- First gear on a small motor: drives an acetal crown gear of 24 teeth, module 0.5, at 3 to 1.
- Datum: the end of the motor's shaft.
- Shaft: 2 mm, with a straight knurl 2.1 mm over its ridges on the last 5 mm. The motor's bearing boss ends 7.9 mm behind the datum.
- The crown's axis crosses the shaft's at right angles, 6.25 mm beyond the datum. Its teeth reach from 0.45 mm beyond the datum to 0.95 mm behind it. Their tips lie 1.75 mm from the shaft's axis, their roots 2.85 mm.
- Other teeth turn on the crown's axis, with a 2.95 mm radius.
- 9,600 rpm; about 2.3 N mm with the motor stalled, gear losses aside.
- Must seat at the same depth every time, without a gauge.

Three to one against 24 teeth means 8 teeth. Cut normally, so small a gear is left with 0.4 mm between root and bore. Shifting the teeth outward by 0.4 module brings that to 0.6 mm, and the tips still clear the crown's roots by 0.2 mm.

The crown's teeth reach past the shaft's end, so the gear has to as well. I close its bore with a 1 mm floor that carries teeth all the way. The floor also sets the depth, as the gear is pressed on until the shaft meets it. It stays 2.3 mm clear of the teeth on the crown's axis.

The bore is 1.9 mm, 4.8 mm deep, and the knurl bites into it. The material is nylon, because it runs quietly and wears little against acetal. It is moulded, with a gate in the closed end.

The model, in CadQuery:

```python
"""Pinion. Its bore is blind: it is pressed on until the shaft's end meets the floor.

The closed end lies on z = 0 and the shaft's end, the datum, at z = 1; the motor is toward +z.
"""

import math
import cadquery as cq

LEAD_IN = 0.3
MODULE, PRESSURE, BACKLASH = 0.5, 20, 0.1
MOTOR_PINION = (8, 0.4, 0.85, 1.25)
PINION_L, PINION_BORE, PINION_FLOOR = 5.8, 1.9, 1


def polar(radius, radians):
    return radius * math.cos(radians), radius * math.sin(radians)


def spur(teeth, shift, addendum, dedendum):
    """Involute teeth, one of them on +x."""
    pitch, alpha = MODULE * teeth / 2, math.radians(PRESSURE)
    base, root = pitch * math.cos(alpha), pitch - MODULE * (dedendum - shift)
    tip = pitch + MODULE * (shift + addendum)
    thick = MODULE * (math.pi / 2 + 2 * shift * math.tan(alpha)) - BACKLASH / 2

    def half(r):
        angle = math.acos(min(base / r, 1))
        return thick / (2 * pitch) + math.tan(alpha) - alpha - math.tan(angle) + angle

    start, step = max(base, root), 2 * math.pi / teeth
    radii = [start + (tip - start) * k / 4 for k in range(5)]
    profile = cq.Workplane("XY").moveTo(*polar(root, -half(start)))
    for k in range(teeth):
        mid = k * step
        if root < base:
            profile = profile.lineTo(*polar(base, mid - half(base)))
        profile = (
            profile
            .spline([polar(r, mid - half(r)) for r in radii[1:]], includeCurrent=True)
            .threePointArc(polar(tip, mid), polar(tip, mid + half(tip)))
            .spline([polar(r, mid + half(r)) for r in radii[-2::-1]], includeCurrent=True)
        )
        if root < base:
            profile = profile.lineTo(*polar(root, mid + half(base)))
        profile = profile.threePointArc(
            polar(root, mid + step / 2), polar(root, mid + step - half(start))
        )
    return profile.close()


pinion = (
    spur(*MOTOR_PINION)
    .extrude(PINION_L)
    .faces(">Z")
    .workplane(origin=(0, 0, PINION_L))
    .hole(PINION_BORE, PINION_L - PINION_FLOOR)
)
pinion = pinion.faces(">Z").edges(cq.selectors.RadiusNthSelector(0)).chamfer(LEAD_IN)

result = pinion
```
